Once a samovar has boiled, its chimney is lifted off and a stand for the teapot takes its place. Heights are from the mouth of the flue.

- The flue ends in a socket, Ø62.5 and about 20 mm deep. Its shoulder slopes 30° from the axis, down to a Ø58.3 bore.
- The lid's collar surrounds the flue, with its top 1 mm below the mouth. No load may reach the lid.
- Teapot: 15 N, flat base of Ø120.
- Flue gas at up to 300 °C must always escape. With the teapot on, leave at least 1,200 mm² open.
- Total height above the mouth: 60 mm at most.
- Lifted on and off by hand; tar should run back into the flue.
- In full view, 20,000 a year.

The load must go into the flue, so the crown stands on a spigot. It is Ø62, with 0.5 mm of play in the socket, and its nose is rounded at 2.5 mm to find the opening and rest on the sloped shoulder. The cup's bottom then hangs 1 mm above the flue and 2 mm above the lid's collar. Tar runs down inside the spigot, through a Ø55 throat, into the flue.

Above it a cup widens to a rim of Ø111, which the teapot's base covers fully. The rim is 41.5 mm above the mouth, so a pot cannot cap the flue. Ten shaped holes, about 12 by 19 mm, leave some 1,750 mm² open.

I draw it from 0.61 mm stainless 304 in three steps with one anneal, because the spigot is narrow and deep. The holes lie in a straight part of the wall for one indexed punch. The rim is turned down, so no raw edge meets the pot.

The model, in FreeCAD:

```python
"""Crown. Heights are from the table; the mouth of the flue is at z = 378.5."""

from math import radians, sin, tan
import FreeCAD as App
import Part
from FreeCAD import Vector

LID_T = 0.61
LID_Z = 377.5
CUP_Z = 379.5
CROWN_Z = 420
FLUE_TOP = LID_Z + 1
SPIGOT_R = 31
SOCKET_Z = FLUE_TOP - 20
SOCKET_SLOPE = 30
TANK_R = 105
CROWN_HOLE = [(5.5, 0, 30), (5.9, 5.3, 0.9), (4.1, 6, 1), (2.5, 9.4, 3.9)]
AIR_HOLES = 10
CROWN_HOLE_Z = 396.5
CROWN_R = 55
NOSE_R, THROAT_D = 2.5, 55  # the crown's spigot is rounded to find the flue
NOSE_Z = SOCKET_Z + NOSE_R * (tan(radians(SOCKET_SLOPE / 2)) - 1)
CROWN = [(THROAT_D / 2, NOSE_Z, 0), (SPIGOT_R, NOSE_Z, NOSE_R), (SPIGOT_R, CUP_Z, 1.3), (42.5, CUP_Z, 8), (46.5, 409, 2), (49.3, 411, 2),
         (50.7, CROWN_Z - LID_T, 2), (CROWN_R, CROWN_Z - LID_T, 1.8), (CROWN_R, 417.5, 0)]


def outline(corners):
    """A closed wire from (x, y, corner radius)."""
    points = [Vector(x, y, 0) for x, y, _ in corners]
    edges = []
    for i, (_, _, r) in enumerate(corners):
        corner = points[i]
        start = corner
        if r:
            back = (points[i - 1] - corner).normalize()
            ahead = (points[(i + 1) % len(points)] - corner).normalize()
            half = back.getAngle(ahead) / 2
            start = corner + back * (r / tan(half))
            middle = corner + (back + ahead).normalize() * (r / sin(half) - r)
        if i:
            edges.append(Part.LineSegment(end, start).toShape())
        else:
            first = start
        end = start
        if r:
            end = corner + ahead * (r / tan(half))
            edges.append(Part.Arc(start, middle, end).toShape())
    edges.append(Part.LineSegment(end, first).toShape())
    return Part.Wire(edges)


def sheet_section(corners, t):
    """The corners of a sheet that lies left of a line through (x, y, corner radius)."""
    points = [Vector(x, y, 0) for x, y, _ in corners]
    ways = [(b - a).normalize() for a, b in zip(points, points[1:])]
    normals = [Vector(-way.y, way.x, 0) for way in ways]
    far_side = []
    for point, (_, _, r), n1, n2 in zip(points, corners, normals[:1] + normals, normals + normals[-1:]):
        p = point + (n1 + n2) * (t / (1 + n1.dot(n2)))
        if r:
            r += -t if n1.cross(n2).z > 0 else t
        far_side.append((p.x, p.y, r))
    return corners + far_side[::-1]


def mirrored(half):
    """Corners on +x and their mirror image."""
    return half + [(-x, y, r) for x, y, r in reversed(half) if x]


def air_hole(quarter):
    return mirrored([(x, -y, r) for x, y, r in quarter[:0:-1]] + quarter)


section = Part.Face(outline(sheet_section(CROWN, LID_T)))
section.rotate(Vector(0, 0, 0), Vector(1, 0, 0), 90)
cup = section.revolve(Vector(0, 0, 0), Vector(0, 0, 1), 360)

hole = Part.Face(outline(air_hole(CROWN_HOLE))).extrude(Vector(0, 0, TANK_R))
# x, y, z of the outline become y, z, x
hole.Placement = App.Placement(Vector(0, 0, CROWN_HOLE_Z), App.Rotation(Vector(1, 1, 1), 120))
for i in range(AIR_HOLES):
    cup = cup.cut(hole.rotated(Vector(0, 0, 0), Vector(0, 0, 1), i * 360 / AIR_HOLES))

result = cup
Part.show(result)
```
